- Encloses air valves behind a 60 x 40 mm steel column. 20 a year; acid mist.
- Datum: the column's back face and lower end. Valves and tubes reach 60 mm behind. A roof is 325 mm up; tubes leave below.
- Column sides: M3 threads 6 mm ahead of the back face, 95 and 318 mm up.
- Left handlebar: its weld needs a 31 mm circle, 21 mm ahead, 70 mm up.
- Valves are set from behind, 20 to 236 mm up. A lid there has M3 screws 28 mm apart, 13 and 243 mm up.
- Regulator housing, outside: M3 screws in both sides, 55 mm behind, 262 and 304 mm up. Tubes enter it through a 46 mm square, 285 mm up.
- Control box, left side, as behind/up: M4 bolts at 17.1/31.3, 48.1/25.0 and 44.1/78.1; 20 mm tube hole at 41.3/53.2.

One U-shaped sheet does it: a back and two sides, pushed over the column from behind. I laser-cut the openings in 1.5 mm stainless 304 before folding; it needs no paint.

It is 319 mm high and 63.1 mm wide, leaving 0.05 mm a side on the column. The sides are 72 mm deep: 60.5 mm clear behind the column and 10 mm of overlap for the screws. As they are deeper than the back is wide, the second bend needs a gooseneck punch.

The service opening is 42 x 216 mm. Its lid's nuts sit above and below it, because only 10.5 mm of sheet is left beside it. Those nuts and the housing's are clinched into 4.2 mm holes, drilled after folding, since 1.5 mm sheet holds too little thread.

The handlebar's weld circle just cuts the left edge, so a shallow notch there lets the cover come off without touching the bar.

The model, in CadQuery:

```python
"""Long cover.

In the sizes below, x runs to the right, y backward and z up; the column's back face is at y = 20 and its lower end at z = 398.
The solid itself lies on its back, with y up the column and z forward. Its origin is the middle of the back's lower edge,
on the outside: 62 mm behind the column's back face and 4 mm above its lower end.
"""

import math

import cadquery as cq

sheet = 1.5  # stainless covers; the inside bend radius is one thickness
bend = 2 * sheet  # outside bend radius
slip = 0.05  # gap a side, from column to cover and from cover to housing; the free sides spring by more than their bends stray
clearance_hole = {3: 3.4, 4: 4.5, 5: 5.5, 6: 6.6, 8: 9, 12: 12.5}
cover_hole, clinch_d = 3.6, 4.2  # M3 across a bend, and the seat of its clinch nut
column_w = 60
bar_d = 22
left_y = -1
left_z = 468
cover_front, cover_back, cover_z, cover_h = 10, 82, 402, 319
cover_w = column_w + 2 * sheet + 2 * slip
cover_window = (46, 46, 683, 5)  # width, height, level and corner of the way into the housing
service_w, service_z, service_top, service_r = 42, 418, 634, 5  # the valves are plugged and set through this opening in its back
service_lap = 13
service_pitch = 28
service_h = service_top - service_z
service_y = service_z + service_h / 2 - cover_z
cover_screws = [(z - cover_z, cover_back - 14) for z in (493, 716)]
housing_screws = [(z - cover_z, cover_back - 75) for z in (660, 702)]
knob_l = 102
knob_lean = 30
knob_at = cq.Plane(
    origin=(-cover_w / 2, 419 - cover_z, cover_back - 15),
    xDir=(0, -math.sin(math.radians(knob_lean)), -math.cos(math.radians(knob_lean))),
    normal=(1, 0, 0),
)
knob_base_screws = [(14, 20), (44, 30), (14, 74)]
knob_grommet_at = (24, knob_l / 2)

depth = cover_back - cover_front
part = (
    cq.Workplane("XY")
    .box(cover_w, cover_h, depth, centered=(True, False, False))
    .edges("|Y and <Z")
    .fillet(bend)
    .faces(">Z or <Y or >Y")
    .shell(-sheet)
)

# openings and screws in the back
window = (
    cq.Workplane("XY")
    .center(0, cover_window[2] - cover_z)
    .rect(*cover_window[:2])
    .extrude(sheet)
    .edges("|Z")
    .fillet(cover_window[3])
)
service = (
    cq.Workplane("XY")
    .center(0, service_y)
    .rect(service_w, service_h)
    .extrude(sheet)
    .edges("|Z")
    .fillet(service_r)
)
service_screws = (
    cq.Workplane("XY")
    .center(0, service_y)
    .rarray(service_pitch, service_h + service_lap + 1, 2, 2)
    .circle(clinch_d / 2)
    .extrude(sheet)
)
part = part.cut(window).cut(service).cut(service_screws)

# screws through both sides
part = part.cut(
    cq.Workplane("YZ").pushPoints(cover_screws).circle(cover_hole / 2).extrude(cover_w, both=True)
)
part = part.cut(
    cq.Workplane("YZ").pushPoints(housing_screws).circle(clinch_d / 2).extrude(cover_w, both=True)
)

# left side
bar = (
    cq.Workplane("YZ", origin=(-column_w / 2 - 2, left_z - cover_z, cover_back - left_y))
    .circle((bar_d + 9) / 2)  # clears the handlebar's weld
    .extrude(3)
)
knob_holes = cq.Workplane(knob_at).pushPoints(knob_base_screws).circle(clearance_hole[4] / 2).extrude(2 * sheet)
knob_grommet_d = 20
knob_grommet = cq.Workplane(knob_at).pushPoints([knob_grommet_at]).circle(knob_grommet_d / 2).extrude(2 * sheet)
part = part.cut(bar).cut(knob_holes).cut(knob_grommet)

result = part
```
